Under the nose of a floor robot a small roller trails in a swivelling carrier. This stem is the swivel's axis. Heights are from the floor.
- The carrier's boss, 18.0 to 23.7, is plastic. It must stay fast on the stem, and its weight must not pull it off.
- A plastic bush, 23.7 to 41.8, stays still while the stem turns in it. Its bore is 4.12 at the tightest.
- Stem, carrier and bush stay together when the owner pulls them out of the robot.
- The roller has a radius of 9, and its axis lies at height 9, 9.5 behind the stem's axis. The stem must not touch it.
- Above the bush there is free room up to 50.
- Worst load: 18 N upward at the roller.
- Wet floors and hair. 100,000 a year.

The bush fixes the diameter at 4 mm, so I check that it is enough. The roller pushes up 9.5 mm off the axis: 18 x 9.5 = 171 N mm, or 27 MPa in the stem. Stainless steel carries that easily and does not rust on wet floors.

A head under the carrier's boss keeps the carrier from dropping off. It is 6.4 mm across and only 1 mm thick, because the roller rises beneath it. At the head's edge the roller's surface is at height 15.4, 1.6 mm below the head. Above the head the stem is pressed into the boss, whose bore is 0.04 mm smaller, and that stops it turning.

Above the bush a groove 3.2 mm in diameter takes a standard E-clip, which holds the set together when it is pulled out. The groove lies outside the bush, where there is no bending. The tip is chamfered and ends at 44.4.

Head and groove can both be formed from wire by heading and rolling, without cutting a chip.

CAD program (CadQuery, mm):

```python
"""Caster stem."""

import cadquery as cq

LEAD_IN = 0.3  # chamfer at the stem's tip
ROLLER_R = 9
STEM_D = 4
SWIVEL_TOP = 41.8


def turned(profile):
    """Revolves a profile of (radius, z) about the upright axis."""
    return cq.Workplane("XZ").polyline(profile).close().revolve(360, (0, 0, 0), (0, 1, 0))


STEM_Z = (2 * ROLLER_R, SWIVEL_TOP + 2.6)
STEM_GROOVE = (3.2, SWIVEL_TOP + 0.2, SWIVEL_TOP + 0.85)  # for an E-clip DIN 6799 3.2
STEM_PROFILE = [
    (0, STEM_Z[0] - 1),
    (3.2, STEM_Z[0] - 1),
    (3.2, STEM_Z[0]),
    (STEM_D / 2, STEM_Z[0]),
    (STEM_D / 2, STEM_Z[1] - LEAD_IN),
    (STEM_D / 2 - LEAD_IN, STEM_Z[1]),
    (0, STEM_Z[1]),
]

d, low, top = STEM_GROOVE
stem = turned(STEM_PROFILE).cut(
    turned([(d / 2, low), (STEM_D, low), (STEM_D, top), (d / 2, top)])
)

result = stem
```
